At the heart of a robot's 5 kg sensor head is one plate that everything bolts to, and it hangs between two arch fittings through 3 g jolts. From the head's centre, x across and y to the rear, the fittings stand on its top with M5 screws at (±172, ±55) mm, and a 21 mm cable tunnel opens over it at y = 0 on each side, through which a plug 15 mm across and 45 mm long must pass; a lidar mount takes four M4 on an 80 mm circle, with its cable in the middle. Covers seal on both faces round an octagon 300 × 266 mm (y −145 to 121), by M4 at (±100, ±72) above and 4.2 mm screws at (±135, −98) and (±135, 64) below, and both covers have a rib on each side at y −98, 14 mm wide and 6 mm proud, that the plate's edge must match; interface boxes need M4 at (±68, ±31), a converter M4 at (−110, ±28), and cables must get from top to bottom. Build 25 a year.

A flat plate suits this best: both covers need a level sealing face, and a laser cuts the outline at no tooling cost. It follows the covers' octagon and ribs, with a 140 mm wide tongue on each side that reaches under the arch fittings, 380 mm tip to tip.

At 5 mm thick it takes the M5 and M4 threads directly, with about six turns of M5. Jolts put some 150 N in the middle of a 344 mm span, or 13 Nm. About 98 mm of width is left across the centre between the openings, so the stress is about 32 MPa.

Four windows and a 60 mm centre hole let cables through and save weight. They stay at least 12 mm inside the outline, clear of the gaskets. Each tongue has a notch 24 mm wide under the cable tunnel, so that the plug can pass with the arch bolted up.

Threads are made in a jig after cutting, and the plate is powder coated.

The part in FreeCAD (millimetres):

```python
"""Head plate."""

import math
import FreeCAD as App
import Part
from FreeCAD import Vector

CLEAR = {3: 3.4, 4: 4.5, 5: 5.5, 6: 6.6, 8: 9, 10: 11}  # clearance holes
EAR = 12
POST_X = 322
TUNNEL_D = 21
STRUT_RUN = 108
SHOULDER_X = POST_X - STRUT_RUN
SHOULDER_SCREW = (172, 55)
HEAD_PLATE_T = 5
HEAD = [(-150, -107), (-150, 73), (-105, 121), (105, 121), (150, 73), (150, -107), (118, -145), (-118, -145)]
HEAD_SCREWS, CROWN_SCREWS = [(s * 135, y) for s in (-1, 1) for y in (-98, 64)], [(s * 100, e * 72) for s in (-1, 1) for e in (-1, 1)]
HEAD_RIB = (14, 6)
MOUNT_SCREW_R = 40
SENSOR_HUB = (36, 50, 18)
SENSOR_HUB_X = 68
HEAD_CONVERTER = (30, 44, 14)
HEAD_CONVERTER_X = -110


def flipped(points):
    return [(-x, y) for x, y in reversed(points)]


def both(points):
    return points + flipped(points)


def twice(*outlines):
    return [o for points in outlines for o in (points, flipped(points))]


def box(x0, x1, y0, y1):
    return [(x0, y0), (x0, y1), (x1, y1), (x1, y0)]


def ring(count, radius, start=0):
    return [(radius * math.cos(a), radius * math.sin(a)) for a in (math.radians(start + k * 360 / count) for k in range(count))]


def moved(points, by):
    return [(x + by[0], y + by[1]) for x, y in points]


def pads(outlines, start, end, r=0):
    """Solids of straight-sided outlines, with round corners."""
    solids = []
    for points in outlines:
        wire = Part.makePolygon([Vector(x, y, start) for x, y in points + points[:1]])
        solid = Part.Face(wire).extrude(Vector(0, 0, end - start))
        if r:
            solid = solid.makeFillet(r, [e for e in solid.Edges if e.BoundBox.ZLength > (end - start) / 2])
        solids.append(solid)
    return solids


def holes(diameter, depth, sites):
    return [Part.makeCylinder(diameter / 2, depth, Vector(x, y, -depth)) for x, y in sites]


def tapped(size, depth, sites):
    return holes(size, depth, sites)


MOUNT_SCREWS = ring(4, MOUNT_SCREW_R, 45)


def ears(size):
    return [(0, e * (size[1] + EAR) / 2) for e in (-1, 1)]


def head_ribs():
    (wide, proud), side, y = HEAD_RIB, HEAD[4][0], HEAD_SCREWS[0][1]
    return twice([(side - 2, y - wide / 2), (side - 2, y + wide / 2), (side + 1, y + wide / 2), (side + proud, y + wide / 4),
                  (side + proud, y - wide / 4), (side + 1, y - wide / 2)])


windows = [box(-105, 105, -132, -97), box(-85, 85, 92, 109), box(-88, 88, -80, -52), box(-88, 88, 52, 80)]
lugs = both(moved(ears(SENSOR_HUB), (SENSOR_HUB_X, 0))) + moved(ears(HEAD_CONVERTER), (HEAD_CONVERTER_X, 0))
notch = TUNNEL_D / 2 + 1.5

plate = pads([HEAD], -HEAD_PLATE_T, 0, r=4)[0]
plate = plate.multiFuse(
    pads([box(-190, 190, -70, 70)], -HEAD_PLATE_T, 0, r=8)
    + pads(head_ribs(), -HEAD_PLATE_T, 0)
).removeSplitter()

cuts = pads(windows, -HEAD_PLATE_T, 0, r=8)
cuts += pads(twice(box(HEAD[4][0], SHOULDER_X, -notch, notch)), -HEAD_PLATE_T, 0, r=4)  # under the shoulders' tunnels
cuts += holes(60, HEAD_PLATE_T, [(0, 0)])
cuts += holes(CLEAR[4], HEAD_PLATE_T, HEAD_SCREWS + MOUNT_SCREWS)
cuts += tapped(4, HEAD_PLATE_T, CROWN_SCREWS + lugs)
cuts += tapped(5, HEAD_PLATE_T, both([(SHOULDER_SCREW[0], e * SHOULDER_SCREW[1]) for e in (-1, 1)]))

result = plate.cut(cuts)
Part.show(result)
```
